One piece must carry the motor, gears and wheels on the right of a small tracked robot. Datum: floor point under the robot's centre; x outward, y back, z up, mm. Places are (y, z).
- Frame flank: x 17.5 at z 18, leaning in by 1 degree above that; 2 mm screws at (-28, 28), (-7, 32), (36.4, 27).
- Wheel axles: 3.96, at (±20, 19); hubs from x 23.8. The rear wheel's mouth, radius 13.3, opens at x 21.
- Shaft: (20, 28), in a 5 x 3 bush. Gear pin: 2, at (15.1, 40.05).
- Motor: (9.1, 50.45), outboard; 20.1 across, 15.1 over flats; M2 screws 6.2 either side; pinion 7.3.
- Gears: 20.7 and 18.7 across, x 11.6 to 17.3. Lid: x 9.8, screws at (4.6, 23.5), (27.2, 45). Battery: inward of the lid, out to x 9.4.
- Tracks: radius 19, x 21 to 30.5. Shell: x 32, and radius 56.2 about z 52. Belly: z 13.6, rising at 10 degrees behind y 29.
- Wheel stalls at 0.12 N m. Hair, grit.
- 100,000 yearly.

Every gear centre depends on this piece, so motor, bush, gear pin and axles all seat in one moulding. Nylon with 30 % glass is stiff enough to hold them under load.

A 1.5 mm plate lies on the frame's flank, and a box for the gears grows inward from it to the lid. The 7.7 mm motor hole passes the 7.3 mm pinion, so the motor goes in with its pinion already on. A collar 1.6 mm high, with 0.05 mm of play, places the can, and the screws only hold it.

The axles overhang, so each has an 8 mm boss with three ribs. A drum reaches 0.9 mm into the rear wheel's mouth with a gap of 0.4 mm, to keep hair from the gears there. A 1.3 mm fender arches over the track, 2.5 mm clear of the tread. The gear pin's hole is blind, so the pin can't walk out.

The part in CadQuery (millimetres):

```python
"""Right gear case. Here +x is the robot's left, so outward is -x: the case is drawn as the left one, then mirrored."""

import math
import cadquery as cq

SIDES = (1, -1)
DRAFT = 0.7  # on bosses, ribs and hidden walls
CLEAR = 2.3
HEAD_ROOM = 4.4
BOSS = 4.0
LEAD_IN = 0.3
CORNER_R = 0.8  # where hidden walls and ribs meet
BALL_R, BALL_Z, WALL = 58, 52, 1.8
CENTRE = (0, 0, BALL_Z)
ROOM_R = BALL_R - WALL
BELLY_Z = 12
BELLY_WALL = 1.6
BELLY_KNEE = 29
BELLY_RISE = 10
ARCH_X = 32
WHEEL_Y = 20
WHEEL_Z = 19
TRACK_X = 21
MOUTH_R, SHIELD_T, SHIELD_GAP = 13.3, 0.9, 0.4  # the gear case's shield runs in the drive wheel's mouth, as a labyrinth
AXLE_HOLE = 4
AXLE_HEAD_D = 5.2
AXLE_X = 18.5
AXLE_SEAT = 23.7
AXLE_BOSS_D, AXLE_RIB_L, AXLE_RIB_H = 8, 12.5, 1.6
FENDER_R, FENDER_T = 21.5, 1.3
MODULE = 0.5
PINION_Z, COMPOUND_Z, OUTPUT_Z, RING_Z = 12, 36, 40, 48
COMPOUND_ANGLE, MOTOR_ANGLE = 112, 120  # of each axis, seen from the one before
COVER_X = 9.8
CASE_X = 17.5
CASE_T = 1.5
CASE_RIM = 1.2
SHAFT_D = 3
GEAR_PIN_D = 2
GEAR_PIN_L = 9
BUSH_L = 3
OUTER_BUSH_D = 5
BUSH_GRIP = 0.03
GEAR_PIN_X, PIN_BOSS_X, SCREW_SEAT_X = 10.45, 20.4, 18.4
MOTOR_D = 20.1
MOTOR_FLATS = 15.1
MOTOR_SCREWS = 6.2
MOTOR_HOLE, MOTOR_SEAT, MOTOR_PLAY = 7.7, 1.6, 0.05  # the pinion passes the hole, and a collar places the can
MOTOR_SCREW_HOLE = 2.2  # M2, ISO 273 fine
COVER_SCREWS = [(4.6, 23.5), (27.2, 45)]
STERN_Y = 36.4
CASE_SCREWS = [(-28, 28), (-7, 32), (STERN_Y, 27)]
KEEL_TOP = 18
KEEL_GAP = 0.2


def tan(degrees):
    return math.tan(math.radians(degrees))


def polar(r, degrees, about=(0, 0)):
    return about[0] + r * math.cos(math.radians(degrees)), about[1] + r * math.sin(math.radians(degrees))


REAR_AXIS = (WHEEL_Y, WHEEL_Z)
SHAFT_AXIS = polar(MODULE * (RING_Z - PINION_Z) / 2, 90, REAR_AXIS)
COMPOUND_AXIS = polar(MODULE * (OUTPUT_Z + PINION_Z) / 2, COMPOUND_ANGLE, SHAFT_AXIS)
MOTOR_AXIS = polar(MODULE * (COMPOUND_Z + PINION_Z) / 2, MOTOR_ANGLE, COMPOUND_AXIS)
CASE_OUT = CASE_X + CASE_T
SHIELD_OUT = TRACK_X + SHIELD_T
GEAR_ROOM = [(*SHAFT_AXIS, 10.9), (*COVER_SCREWS[1], 2.6), (*MOTOR_AXIS, 8.7), (*COVER_SCREWS[0], 2.6), (*REAR_AXIS, AXLE_HEAD_D / 2 + 0.3)]


def rods(x, points, d, h):
    """Round bars along x, one at each (y, z)."""
    return cq.Workplane("YZ", origin=(x, 0, 0)).pushPoints(points).circle(d / 2).extrude(h)


def post(x, axis, d, h):
    """A drafted boss or core, d across at its tip, that widens over h toward its root."""
    way = cq.Vector(math.copysign(1, h), 0, 0)
    return cq.Workplane(obj=cq.Solid.makeCone(d / 2, d / 2 + abs(h) * tan(DRAFT), abs(h), cq.Vector(x, *axis), way))


def lead_in(x, axis, d):
    """The chamfer at the mouth of a bore that runs outward."""
    return cq.Workplane(obj=cq.Solid.makeCone(d / 2 + LEAD_IN, d / 2, LEAD_IN, cq.Vector(x, *axis), cq.Vector(1, 0, 0)))


def ruled(start, end):
    """The solid between two outlines."""
    return cq.Workplane(obj=cq.Solid.makeLoft([start.val(), end.val()], True))


def hoop(circles, x, grow=0):
    """The outline that a taut band makes round circles (y, z, radius), listed anticlockwise."""
    ring = [(y, z, r + grow) for y, z, r in circles]
    pairs = list(zip(ring, ring[1:] + ring[:1]))
    normals = [math.degrees(math.atan2(b[1] - a[1], b[0] - a[0]) - math.acos((a[2] - b[2]) / math.dist(a[:2], b[:2]))) for a, b in pairs]
    band = cq.Workplane("YZ", origin=(x, 0, 0)).moveTo(*polar(ring[0][2], normals[-1], ring[0]))
    for k, (a, b) in enumerate(pairs):
        sweep = (normals[k] - normals[k - 1]) % 360
        band = band.threePointArc(polar(a[2], normals[k] - sweep / 2, a), polar(a[2], normals[k], a))
        band = band.lineTo(*polar(b[2], normals[k], b))
    return band.close()


def prism(circles, x, h, draft=0, grow=0):
    """That outline, raised by h from x (lowered, if h is negative); it narrows by the draft."""
    if not draft:
        return hoop(circles, x, grow).extrude(h)
    return ruled(hoop(circles, x, grow), hoop(circles, x + h, grow - abs(h) * tan(draft)))


def root_fillet(circles, x, draft=0, grow=0, r=CORNER_R):
    """The foot of a wall of that outline, with its fillet; it hangs from a plate at x."""
    foot = prism(circles, x, -2 * r, draft, grow).union(prism(circles, x, 1, grow=grow + 2 * r))
    floor = foot.faces("|X").faces(">X[1]").val()
    return foot.newObject(floor.innerWires()[0].Edges()).fillet(r)


def pocket(circles, x, h, draft=0, grow=0, r=CORNER_R):
    """A prism whose far end is rounded, to cut a room with a filleted floor."""
    return prism(circles, x, h, draft, grow).faces(">X" if h > 0 else "<X").edges().fillet(r)


def track_plan(r):
    return [(s * WHEEL_Y, WHEEL_Z, r) for s in SIDES]


def over_belly(lift=0):
    z = BELLY_Z + lift
    return (
        cq.Workplane("YZ")
        .polyline([(-70, z), (BELLY_KNEE, z), (70, z + (70 - BELLY_KNEE) * tan(BELLY_RISE)), (70, 120), (-70, 120)])
        .close()
        .extrude(80)
        .edges(cq.selectors.NearestToPointSelector((40, BELLY_KNEE, z)))
        .fillet(20)
    )


def ballast_side(z):
    return CASE_X - (z - KEEL_TOP) * tan(DRAFT + 0.3)


def ring_shield():
    """A drum, and under the belly an apron, that close the drive wheel's mouth against grit and hair."""
    sill, r = BELLY_WALL + KEEL_GAP, MOUTH_R - SHIELD_GAP
    drum = post(SHIELD_OUT, REAR_AXIS, 2 * r, CASE_OUT - SHIELD_OUT)
    hollow = post(CASE_OUT, REAR_AXIS, 2 * (r - SHIELD_T - 0.1), 5).intersect(over_belly(sill + CASE_T))
    under = cq.Workplane("YZ").rect(400, 400).extrude(TRACK_X).cut(over_belly(sill))

    # the fillets inside and outside the drum
    inner, outer, blend = r - SHIELD_T - 0.11, r + 0.05, SHIELD_T / 2
    section = (
        cq.Sketch()
        .polygon([
            (inner - 1, -1), (outer + 1, -1), (outer + 1, 0), (outer, 0), (outer - 0.1, 1),
            (inner + 0.1, 1), (inner, 0), (inner - 1, 0), (inner - 1, -1),
        ])
        .vertices(cq.selectors.BoxSelector((inner - 0.05, -0.1, -1), (outer + 0.05, 0.1, 1)))
        .fillet(blend)
    )
    foot = (
        cq.Workplane(cq.Plane((CASE_OUT, *REAR_AXIS), (0, 1, 0), (0, 0, -1)))
        .placeSketch(section)
        .revolve(360, (0, 0, 0), (0, 1, 0))
    )
    return drum.cut(under).cut(hollow).union(foot.intersect(over_belly(sill)))


def motor_outline(x, grow=0):
    r, flat = MOTOR_D / 2 + grow, MOTOR_FLATS / 2 + grow
    end = math.sqrt(r**2 - flat**2)
    return (
        cq.Workplane("YZ", origin=(x, *MOTOR_AXIS))
        .moveTo(end, -flat)
        .threePointArc((r, 0), (end, flat))
        .lineTo(-end, flat)
        .threePointArc((-r, 0), (-end, -flat))
        .close()
    )


def make_left_gear_case():
    reach = ARCH_X - 0.3 - CASE_OUT
    plan = track_plan(FENDER_R + FENDER_T)
    case = prism(plan, CASE_X, CASE_T)
    fender = (
        prism(plan, CASE_OUT, reach, DRAFT)
        .cut(pocket(track_plan(FENDER_R + 0.05), CASE_OUT + reach, -reach, DRAFT))
        .intersect(cq.Workplane("XY", origin=(0, 0, WHEEL_Z + 2)).rect(400, 400).extrude(400))
    )
    case = case.union(fender)
    foot = root_fillet(GEAR_ROOM, CASE_X, DRAFT, CASE_RIM + 0.13, CASE_RIM / 2)
    case = case.union(foot.intersect(prism(plan, CASE_X, -4)))
    ball = cq.Workplane(cq.Plane(CENTRE, (0, 1, 0), (0, 0, 1))).sphere(ROOM_R - 0.3)
    case = case.intersect(ball.intersect(over_belly(BELLY_WALL + KEEL_GAP)))
    case = case.union(prism(GEAR_ROOM, CASE_OUT, COVER_X - CASE_OUT, DRAFT, CASE_RIM + 0.15))
    case = case.cut(pocket(GEAR_ROOM, COVER_X, CASE_X - COVER_X, DRAFT, 0.1, CASE_RIM / 2))
    case = case.union(ring_shield())

    rim = CASE_OUT + MOTOR_SEAT
    case = case.union(motor_outline(CASE_X, CASE_RIM + 0.1).extrude(rim - CASE_X))
    case = case.cut(motor_outline(CASE_OUT, MOTOR_PLAY).extrude(MOTOR_SEAT))
    case = case.cut(ruled(motor_outline(rim, MOTOR_PLAY + LEAD_IN), motor_outline(rim - LEAD_IN, MOTOR_PLAY)))

    for y in (WHEEL_Y, -WHEEL_Y):  # ribbed bosses for the axles
        axle = (y, WHEEL_Z)
        case = case.union(post(AXLE_SEAT, axle, AXLE_BOSS_D, CASE_OUT - AXLE_SEAT))
        for angle in (0, 90, 180):
            case = case.union(prism([(*axle, 0.55), (*polar(AXLE_RIB_L - 0.55, angle, axle), 0.55)], CASE_OUT, AXLE_RIB_H))
        case = (
            case.cut(rods(CASE_X, [axle], AXLE_HOLE, 10))
            .cut(rods(CASE_X, [axle], AXLE_HEAD_D + 0.2, AXLE_X - CASE_X))
            .cut(lead_in(AXLE_X, axle, AXLE_HOLE))
        )

    for x, axis, d in ((SHIELD_OUT, SHAFT_AXIS, OUTER_BUSH_D + 2.4), (PIN_BOSS_X, COMPOUND_AXIS, BOSS)):
        case = case.union(post(x, axis, d, CASE_OUT - x))
    for y, z in CASE_SCREWS:
        case = case.union(rods(ballast_side(z), [(y, z)], 4.4, 0.5))

    screws = COVER_SCREWS + CASE_SCREWS
    return (
        case.cut(rods(CASE_X, [SHAFT_AXIS], OUTER_BUSH_D - BUSH_GRIP, BUSH_L))
        .cut(lead_in(CASE_X, SHAFT_AXIS, OUTER_BUSH_D - BUSH_GRIP))
        .cut(rods(CASE_X, [SHAFT_AXIS], SHAFT_D + 0.4, 5))
        .cut(pin_seat())
        .cut(lead_in(CASE_X, COMPOUND_AXIS, GEAR_PIN_D + 0.05))
        .cut(rods(SCREW_SEAT_X, screws, HEAD_ROOM, 1))  # keeps the heads clear of the wheels
        .cut(rods(CASE_X, [MOTOR_AXIS], MOTOR_HOLE, CASE_T))
        .cut(rods(CASE_X - 1, screws, CLEAR, CASE_T + 1))
        .cut(rods(CASE_X - 1, motor_screws(), MOTOR_SCREW_HOLE, CASE_T + 1))
    )


def pin_seat():
    """Blind in case and cover, so that the pin can't walk out against the battery."""
    return rods(GEAR_PIN_X - 0.1, [COMPOUND_AXIS], GEAR_PIN_D + 0.05, GEAR_PIN_L + 0.2)


def motor_screws():
    return [(MOTOR_AXIS[0] + s * MOTOR_SCREWS, MOTOR_AXIS[1]) for s in SIDES]


result = make_left_gear_case().mirror("YZ")
```
